Background: in a toy's gear case, a worm drives an intermediate gear, which drives the wheel's gear. You design the intermediate one. x runs along its pin from the frame's thrust face.

Requirements
- Steel pin, 1 mm across, fixed; the gear turns on it at 360 rpm.
- Free length: x = 0 to 4.5 mm, where the cover's face is.
- Acetal worm: one start, module 0.3, pitch diameter 3.2, axis square to the pin at x = 1.0 and 5.4 mm away. Reduction 25 : 1.
- Wheel gear: acetal, 24 teeth, module 0.3, 20°, profile shift -0.35, from x = 2.4 to 4.2, centres 5.1 mm apart. Reduction 2.4 : 1. Its 1.5 mm axle runs past the whole length.
- Case wall at radius 4.35 mm around the pin.
- Torque: up to 3.3 N mm when the wheel is forced.
- Grease, humid air, 400,000 a year.

The two ratios fix 25 teeth for the worm and 10 for the wheel gear. Both rows are one moulding in PA6, which pairs well with the acetal on either side. They lie with the bore in the same mould half, so they run true to each other.

The large row is 1.6 mm wide and centred on the worm. Its tips reach a radius of 4.05 mm, which clears the case and the passing axle by 0.3 mm each.

Ten standard teeth would be undercut, so the pinion has a shift of +0.35, matching the wheel gear's -0.35. That keeps the centres at 5.1 mm. At 3.3 N mm a tooth carries about 2.2 N, or roughly 2.2 / (1.8 × 0.3 × 0.3) = 14 MPa.

The total length is 4.2 mm, which leaves 0.3 mm of end play. The bore of 1.08 mm runs free on the pin. The gate lies in a ring-shaped recess 0.3 mm deep in the flat face, so its stub can't rub on the frame.

CAD program (CadQuery, mm):

```python
"""Compound gear. The worm's wheel and the pinion in one; it runs free on its pin.

z runs along the pin from the gear's flat face, which lies at x = 0.2 when the large row is centred on the worm.
"""

import math
import cadquery as cq

LEAD_IN = 0.3  # at the mouth of a bore
GATE_RECESS, GATE_RING = 0.3, (1.3, 2.5)  # for the stub of a gear's gate: depth, inner and outer radius
MODULE, PRESSURE_ANGLE, BACKLASH, DEDENDUM, ROOT_R = 0.3, 20, 0.04, 1.35, 0.09
WORM_WHEEL_TEETH = 25
PINION_TEETH = 10
SHIFT = 0.35
LEAD = math.pi * MODULE
MOTOR_X = 4.2  # the worm's axis; this, GEAR_END_X and GEAR_X count from the toy's middle, 3.2 before the thrust face
PIN_D = 1
GEAR_PLAY = 0.08
GEAR_FACE = 1.6
GEAR_END_X = 7.6
GEAR_X = MOTOR_X - GEAR_FACE / 2


def lead_in(d):
    """The cutter of the chamfer at the mouth of a bore."""
    return cq.Workplane(obj=cq.Solid.makeCone(d / 2 + LEAD_IN, d / 2 - LEAD_IN, 2 * LEAD_IN))


def gear_row(teeth, face, shift=0.0, addendum=1.0, backlash=BACKLASH):
    """Involute teeth with rounded roots; the first points along +x."""
    angle, pitch = math.radians(PRESSURE_ANGLE), MODULE * teeth / 2
    base, tip, root = pitch * math.cos(angle), pitch + MODULE * (addendum + shift), pitch - MODULE * (DEDENDUM - shift)
    thick = LEAD / 2 + 2 * MODULE * shift * math.tan(angle) - backlash

    def half(r):
        rolled = math.acos(min(base / r, 1))
        return thick / (2 * pitch) + math.tan(angle) - angle - math.tan(rolled) + rolled

    def at(r, a):
        return r * math.cos(a), r * math.sin(a)

    flank, step = (base + tip) / 2, 2 * math.pi / teeth
    outline = cq.Workplane("XY").moveTo(*at(root, -half(base)))
    for middle in (k * step for k in range(teeth)):
        outline = (
            outline.lineTo(*at(base, middle - half(base)))
            .threePointArc(at(flank, middle - half(flank)), at(tip, middle - half(tip)))
            .threePointArc(at(tip, middle), at(tip, middle + half(tip)))
            .threePointArc(at(flank, middle + half(flank)), at(base, middle + half(base)))
            .lineTo(*at(root, middle + half(base)))
            .threePointArc(at(root, middle + step / 2), at(root, middle + step - half(base)))
        )
    return (
        outline.close()
        .extrude(face)
        .edges("|Z")
        .filter(lambda e: math.hypot(e.Center().x, e.Center().y) < root + ROOT_R / 2)
        .fillet(ROOT_R)
    )


def gate_recess():
    """The shallow ring in a gear's flat face, in which the stub of its gate stays below that face."""
    inner, outer = GATE_RING
    draft = GATE_RECESS * math.tan(math.radians(10))
    return (
        cq.Workplane("XZ")
        .polyline([(inner, 0), (outer, 0), (outer - draft, GATE_RECESS), (inner + draft, GATE_RECESS)])
        .close()
        .revolve(360, (0, 0, 0), (0, 1, 0))
    )


wheel = gear_row(WORM_WHEEL_TEETH, GEAR_FACE)
pinion = gear_row(PINION_TEETH, GEAR_END_X - GEAR_X - GEAR_FACE, SHIFT, backlash=0)

result = (
    wheel.union(pinion.translate((0, 0, GEAR_FACE)))
    .faces(">Z")
    .workplane(origin=(0, 0, 0))
    .hole(PIN_D + GEAR_PLAY)
    .cut(gate_recess())
    .cut(lead_in(PIN_D + GEAR_PLAY))
)
```
